Behind the fixed ring of a size 25 strain wave gear, something has to carry the motor shaft's front bearing and keep the shaft on the gear's axis within a few hundredths of a millimetre, because the gear's cam sits rigidly on that shaft. The gear ring lies in an 85 mm bore of its housing, which continues behind it, and is held by twelve M4 cap screws on a 75 mm circle that come from the motor's side. The bearing is 17 × 26 × 5 mm, and its front lies 0.8 mm behind the ring's rear face. The motor's windings, between 31.5 and 41 mm radius, begin 7 mm behind that face. The cam's hub, 19 mm across, passes through the middle. The shaft turns at 2,930 rpm. It must come out again for service, though it can only be reached from the motor's side. This goes into two robot joints, 200 pieces a year.

Play in any extra joint would add to the cam's run-out, so this plate centres in the same bore as the gear ring. Its rim is turned 0.005 mm over on the radius, a light press fit, and the bearing seat is turned in the same chucking.

The gear's own screws pass through the plate and draw it in, so it needs none of its own. Their heads are 4 mm high and the windings begin at 7 mm. A plate 2 mm thick leaves 1 mm between them. At that thickness, 7075 stands up well to the pressure of the screw heads.

A boss 30 mm across carries the bearing, with a 0.8 mm lip in front of it. The inner half of the seat is a press fit; the outer half is 0.03 mm larger on the radius and takes adhesive. The hole in the lip is 23.6 mm, which clears the cam's hub.

Two M3 threads between the screw holes jack the plate out of its bore.

CAD program (build123d, mm):

```python
"""Bearing plate 25. The circular spline's screws draw it into the spline's own bore. The motor's front bearing is pressed into a land, and bonded at the seat's mouth. The gear ring's rear face, on which the plate lies, is at z = -2; the motor is toward -z."""

from typing import NamedTuple
from build123d import *

class Bolts(NamedTuple):
    """A circle of screws or pins: its radius, their diameter, their angles and their length."""

    radius: float
    d: float
    angles: tuple
    length: float = 0


def around(count, first=0):
    return tuple((first + 360 * k / count) % 360 for k in range(count))


CENTRE_PRESS = 0.005
BOND = 0.03
LEAD_IN = 0.3
CLEAR = {2: 2.4, 2.5: 2.9, 3: 3.4, 4: 4.5, 5: 5.5, 6: 6.6}  # ISO 273 medium
PIN_D = 3


class Drive(NamedTuple):
    gear: int  # strain wave gear size
    spline_r: float
    spline_z: tuple
    spline_bolts: Bolts
    spline_pins: Bolts | None
    cup_r: float
    cup_face: float
    boss: tuple  # the flexspline's boss: radius, bore radius, thickness
    cup_bolts: Bolts
    cup_pins: Bolts | None
    cam_press: float  # the wave generator's interference, on the radius
    motor: int
    stator_r: float
    stator_z: tuple
    stack_z: tuple  # the laminations
    gap_r: float
    hub_r: float
    floor: float  # the motor housing's rear wall, inside and outside
    back: float
    flange_bolts: Bolts
    lead_holes: Bolts  # for the phases, and for the Hall sensors and the winding's thermistor
    brake: tuple  # radius, length
    brake_bolts: Bolts
    bearing: tuple  # bore radius, outer radius, width
    plate_t: float
    tube_r: float
    tube_seal: tuple  # outer radius, width
    bundle_r: float  # the bore of its grommets
    encoder_r: float
    sensor_z: tuple  # the spokes
    window_r: tuple
    spoke_w: float


LARGE = Drive(
    gear=25, spline_r=42.5, spline_z=(-2, 8), spline_bolts=Bolts(37.5, 4, around(12), 18), spline_pins=Bolts(37.5, PIN_D, around(4, 15)), cup_r=30.7, cup_face=32,
    boss=(20, 10, 3), cup_bolts=Bolts(15, 6, around(8, 22.5), 12), cup_pins=Bolts(16.5, PIN_D, around(4, 45)), cam_press=0.02,
    motor=85, stator_r=42.5, stator_z=(-35.4, -9), stack_z=(-29, -15.5), gap_r=30.5, hub_r=26, floor=-36, back=-40,
    flange_bolts=Bolts(48.5, 3, around(5, 45), 8), lead_holes=Bolts(38, 5, (70, 90)), brake=(34.5, 18), brake_bolts=Bolts(31, 3, around(3), 25),
    bearing=(8.5, 13, 5), plate_t=2, tube_r=6, tube_seal=(8, 3), bundle_r=2.5, encoder_r=12, sensor_z=(38, 43), window_r=(21, 38), spoke_w=10,
)
LIP_T = 0.8
SHOULDER = 1.2
JACK_D, JACK_ANGLES = 3, around(2, 45)  # two threads by which a bearing plate is jacked out of its seat
DOWN = (Align.CENTER, Align.CENTER, Align.MAX)


def section(*corners):
    """The half section of a round piece, from corners (r, z) or (r, z, chamfer)."""
    points = []
    for k, (r, z, *chamfer) in enumerate(corners):
        here, beside = Vector(r, z), (corners[k - 1], corners[(k + 1) % len(corners)])
        points += [here + (Vector(*other[:2]) - here).normalized() * chamfer[0] for other in beside] if chamfer else [here]
    with BuildSketch(Plane.XZ) as sketch:
        with BuildLine():
            Polyline(*points, close=True)
        make_face()
    return sketch.sketch


def axial(bolts, z, way=1):
    """Places on a face that looks along +z (way 1) or -z."""
    return [Rot(0, 0, a) * Pos(bolts.radius, 0, z) * Rot(0 if way > 0 else 180, 0, 0) for a in bolts.angles]


def drill(places, d, depth, above=0):
    with Locations(*[place * Pos(0, 0, above) for place in places]):
        Cylinder(d / 2, depth + above, align=DOWN, mode=Mode.SUBTRACT)


def front_bearing_z(drive):
    return drive.spline_z[0] - LIP_T - drive.bearing[2]


def jack_holes(drive):
    return Bolts(drive.spline_bolts.radius, JACK_D, JACK_ANGLES)


drive = LARGE

top, rim, seat_r, mouth = drive.spline_z[0], drive.spline_r + CENTRE_PRESS, drive.bearing[1], front_bearing_z(drive)
land = mouth + drive.bearing[2] / 2
with BuildPart() as plate:
    revolve(section(
        (seat_r - SHOULDER, top), (rim, top, LEAD_IN), (rim, top - drive.plate_t), (seat_r + 2, top - drive.plate_t), (seat_r + 2, mouth),
        (seat_r + BOND, mouth, LEAD_IN), (seat_r + BOND, land - LEAD_IN), (seat_r - CENTRE_PRESS, land), (seat_r - CENTRE_PRESS, top - LIP_T),
        (seat_r - SHOULDER, top - LIP_T)))
    drill(axial(jack_holes(drive), top), JACK_D, drive.plate_t)
    drill(axial(drive.spline_bolts, top), CLEAR[drive.spline_bolts.d], drive.plate_t)

result = plate.part
```
